- Leads a suction hose through a robot's steel base plate. One carries dirty water upward, the other damp exhaust air downward.
- Plate: 4 mm thick, with a 33 mm hole and M4 threads 27 to each side of its centre.
- From above comes a 32 mm bore hose with a spring clip 8 wide.
- From below comes a stretch hose for the same size, or a foam muffler with 32.4 mm bore.
- Suction up to 15 kPa; water, grit and detergent pass through.
- Dirt must not catch inside.
- Two on each robot, so 4,000 a year.

Both places have the same hole and hose, so one moulding serves both. ABS is enough: at 15 kPa the wall stress is 0.015 × 16 / 2, about 0.1 MPa.

The shape is a tube through an oval flange. The mould parts at the flange, and inside and outside taper away from it by 0.6°. The bore is thus narrowest there, 27.4 mm, and has no step to catch dirt.

The outside is 32.4 at the root and about 32 at the tips, so a 32 mm hose slips on and tightens as it is pushed home. The upper spigot is 15 long, room for hose and clip. The lower one is 22: 4 to pass the plate and 18 for the hose. The wall is 2.5 mm at the flange.

The flange is 3 mm thick and lies on the plate, with two 4.5 mm holes over its threads.

The model, in build123d:

```python
"""Hose coupling."""

from math import acos, atan2, copysign, cos, degrees, hypot, radians, sin, tan
from build123d import *

RIB_DRAFT = 0.6
M4 = 4.5
BASE_T = 4
PLATE = 3
HOSE = 32
SPIGOT = 18
ADD = Mode.ADD
CUT = Mode.SUBTRACT
Z = Vector(0, 0, 1)


def level(z):
    """Sketch plane with x, y; extrudes up."""
    return Plane.XY.offset(z)


def polar(radius, angle, centre=(0, 0)):
    return centre[0] + radius * cos(radians(angle)), centre[1] + radius * sin(radians(angle))


def figure(points, r=0):
    """Sketch of a polygon; a third number in a point is that corner's own radius."""
    with BuildSketch(mode=Mode.PRIVATE) as s:
        area = sum(a[0] * b[1] - a[1] * b[0] for a, b in zip(points, [*points[1:], points[0]]))
        Polygon(*[p[:2] for p in (points if area > 0 else points[::-1])], align=None)
        for p in points:
            if radius := p[2] if len(p) > 2 else r:
                fillet(s.vertices().sort_by_distance((p[0], p[1], 0))[0], radius)
    return s.sketch.face()


def hull(circles, grow=0):
    """Sketch of a band round circles (u, v, radius), given anticlockwise."""
    runs = []
    for (u0, v0, r0), (u1, v1, r1) in zip(circles, [*circles[1:], circles[0]]):
        out = degrees(atan2(v1 - v0, u1 - u0) - acos((r0 - r1) / hypot(u1 - u0, v1 - v0)))
        runs.append((polar(r0 + grow, out, (u0, v0)), polar(r1 + grow, out, (u1, v1)), out))
    edges = []
    for before, after, (u, v, r) in zip([runs[-1], *runs], runs, circles):
        edges += [Edge.make_three_point_arc(before[1], polar(r + grow, before[2] + (after[2] - before[2]) % 360 / 2, (u, v)), after[0]), Edge.make_line(*after[:2])]
    return Face(Wire(edges))


def prism(plane, sketch, depth, mode=ADD):
    extrude(plane * sketch, amount=depth, dir=plane.z_dir, mode=mode)


def holes(plane, points, d, depth):
    """A pattern of holes from a plane; a negative depth goes behind it."""
    way = plane.z_dir * copysign(1, depth)
    add([Solid.make_cylinder(d / 2, abs(depth), Plane(origin=plane.from_local_coords(tuple(p)), z_dir=way)) for p in points], mode=CUT)


def turned(profile, at=(0, 0, 0), way=Z, mode=ADD):
    """Revolves a profile of (radius, height) about an axis."""
    seat = Plane(origin=at, z_dir=way)
    revolve(seat.location * (Plane.XZ * figure(profile)), Axis(at, way), mode=mode)


def pair(half, angle=0):
    return [polar(half, angle), polar(-half, angle)]


def ears(d):
    return d / 2 + 11


def coupling(d, profile):
    """A tube of the given half section through an oval flange."""
    with BuildPart() as p:
        prism(level(0), hull([(-ears(d), 0, 6), (0, 0, d / 2 + 4), (ears(d), 0, 6), (0, 0, d / 2 + 4)]), PLATE)
        holes(level(0), [(0, 0)], 2 * min(r for r, _ in profile) + 2, PLATE)
        turned(profile)
        holes(level(0), pair(ears(d)), M4, PLATE)
    return p.part


d = HOSE
below = BASE_T + SPIGOT
above = SPIGOT - 3
stretch = 0.4

r, slope = (d + stretch) / 2, tan(radians(RIB_DRAFT))
down = [(r - 2.5 + (below + 1) * slope, -below), (r - below * slope, -below)]

result = coupling(d, [(r - 2.5, 1), *down, (r, 1), (r - (above + 2) * slope, PLATE + above), (r - 2.5 + (above + 2) * slope, PLATE + above)])
```
